Body of a three-way cock that sends a dispenser's dose to the spout or back to the bottle. Distances are from the pump's axis along the flow line.

- Block socket: 22 mm bore, 11 to 15 mm, 19.5 x 1.5 O-ring; the return port opens inside it.
- Outlet valve: 10 mm hexagon to 17.5, then an 8.2 mm spigot to 26.5 with a 6 x 1.5 O-ring.
- Upright plug at 52.5: 1:5 cone, 9 mm at the flow line, wide end up, drawn down by a nut on 10 mm washers. Its groove links the flow line with a level 6 mm above.
- Tube 5 x 3, held by an M12 x 1 nut with an inner cone of 16° a side (32° included).
- M3 x 8 retaining screw from the side at 38.8.
- Room: 11.2 mm radius to 42, then 14 mm; a fork 12.4 mm wide at 62.7 to 64.5.
- 2 bar, pH 4 to 11, ethanol, 121 °C.
- 10,000 a year.

The plug must turn without grease and seal on its cone, so the body is PTFE, turned from bar and then bored crosswise for the plug.

A 21.9 mm shank enters the block. Its end has a 17 mm recess, 6 mm deep, that goes over the valve's hexagon and leaves a ring-shaped space. A 2.8 mm bypass runs from there, 6.8 mm above the flow line, to the plug's groove. Liquid can so return round the outlet valve without an outside pipe. The O-ring's groove leaves 1.3 mm of wall over the recess.

From 42.5 mm the body widens to a 24 mm barrel round the plug. A 13 mm spot face below seats the washers. In front, a relief 3 mm long takes the fork.

The nose tapers from 8.5 to 6.5 mm round a 4.9 mm tube socket, 10 mm deep. The nut's cone squeezes it onto the tube. The threaded hole for the side screw stops short of the 3 mm way.

The model, in CadQuery:

```python
"""Selector body. The origin is on the flow line at the shank's end, 12 mm from the pump's axis; z runs toward the spout, and y is up."""

import cadquery as cq

LEAD_IN, SEAL_LEAD_IN = 0.3, 0.5
OUTLET_RING = (6, 1.5)
GROOVE_GAP = 1.2
GROOVE_W = 2
PORT_D = 12
WAY_D = 3
SPIGOT_L = 9
SELECTOR_Y, SHANK_D, SHANK_PLAY, SHANK_GROOVE, SHANK_L, BARREL_D, BARREL_L = -12, 22, 0.1, 0.8, 30.5, 24, 50.5
RECESS_D, RECESS_H = 17, 6  # goes over the outlet valve's hexagon, and leads the return round it
PORT_RELIEF, THREAD_END, SELECTOR_L = 3, 61.5, 65
FERRULE_D, FERRULE_TIP = 8.5, 6.5
BYPASS_D, BYPASS_RISE = 2.8, 6.8
PLUG_D = 9
PLUG_TAPER = 1 / 5
SPOT_D = 13
SPOT_DROP = 6.5
GRUB_D = 3
GRUB_CORE = 2.5
LOCK_TAP = 6.3
LOCK_DRILL = 7.2
LOCK_Y = -38.8
LEVER_Y = -52.5
TUBE_SOCKET = 4.9
TUBE_IN = 10
PLUG_L = SELECTOR_Y - LEVER_Y
LOCK_AT = SELECTOR_Y - LOCK_Y


def cone_r(z):
    """The radius of the plug's seat at a height z, along the y axis, above the flow line."""
    return (PLUG_D + z * PLUG_TAPER) / 2


shank, groove, spigot = (SHANK_D - SHANK_PLAY) / 2, SHANK_D / 2 - GROOVE_GAP, OUTLET_RING[0] / 2 + GROOVE_GAP
root, socket, half = PORT_D / 2 - 0.8, TUBE_SOCKET / 2, BARREL_D / 2

body = (
    cq.Workplane("XZ")
    .polyline([
        (RECESS_D / 2 + SEAL_LEAD_IN, 0), (shank - LEAD_IN, 0), (shank, LEAD_IN),
        (shank, SHANK_GROOVE), (groove, SHANK_GROOVE),
        (groove, SHANK_GROOVE + GROOVE_W), (shank, SHANK_GROOVE + GROOVE_W),
        (shank, SHANK_L), (half, SHANK_L), (half, BARREL_L), (root, BARREL_L),
        (root, BARREL_L + PORT_RELIEF), (PORT_D / 2, BARREL_L + PORT_RELIEF),
        (PORT_D / 2, THREAD_END - 0.8), (root, THREAD_END),
        (FERRULE_D / 2, THREAD_END), (FERRULE_TIP / 2, SELECTOR_L),
        (socket + LEAD_IN, SELECTOR_L), (socket, SELECTOR_L - LEAD_IN),
        (socket, SELECTOR_L - TUBE_IN), (WAY_D / 2, SELECTOR_L - TUBE_IN),
        (WAY_D / 2, RECESS_H + SPIGOT_L), (spigot, RECESS_H + SPIGOT_L),
        (spigot, RECESS_H + SEAL_LEAD_IN), (spigot + SEAL_LEAD_IN, RECESS_H),
        (RECESS_D / 2, RECESS_H), (RECESS_D / 2, SEAL_LEAD_IN),
    ])
    .close()
    .revolve(360, (0, 0, 0), (0, 1, 0))
)

plug_seat = (
    cq.Workplane("XY", origin=(0, 0, PLUG_L))
    .polyline([
        (0, half + 1), (cone_r(half + 1), half + 1), (cone_r(-SPOT_DROP), -SPOT_DROP),
        (SPOT_D / 2, -SPOT_DROP), (SPOT_D / 2, -half - 1), (0, -half - 1),
    ])
    .close()
    .revolve(360, (0, 0, 0), (0, 1, 0))
)

bypass = cq.Workplane("XY").center(0, BYPASS_RISE).circle(BYPASS_D / 2).extrude(PLUG_L)

# the grub screw's tapped hole, with the drill's 118 degree point
lock = (
    cq.Workplane("XY", origin=(SHANK_D / 2, 0, LOCK_AT))
    .polyline([
        (0, 0), (0, GRUB_D / 2), (-LOCK_TAP, GRUB_D / 2), (-LOCK_TAP, GRUB_CORE / 2),
        (-LOCK_DRILL, GRUB_CORE / 2), (-LOCK_DRILL - 0.3 * GRUB_CORE, 0),
    ])
    .close()
    .revolve(360, (0, 0, 0), (-1, 0, 0))
)

result = body.cut(plug_seat).cut(bypass).cut(lock)
```
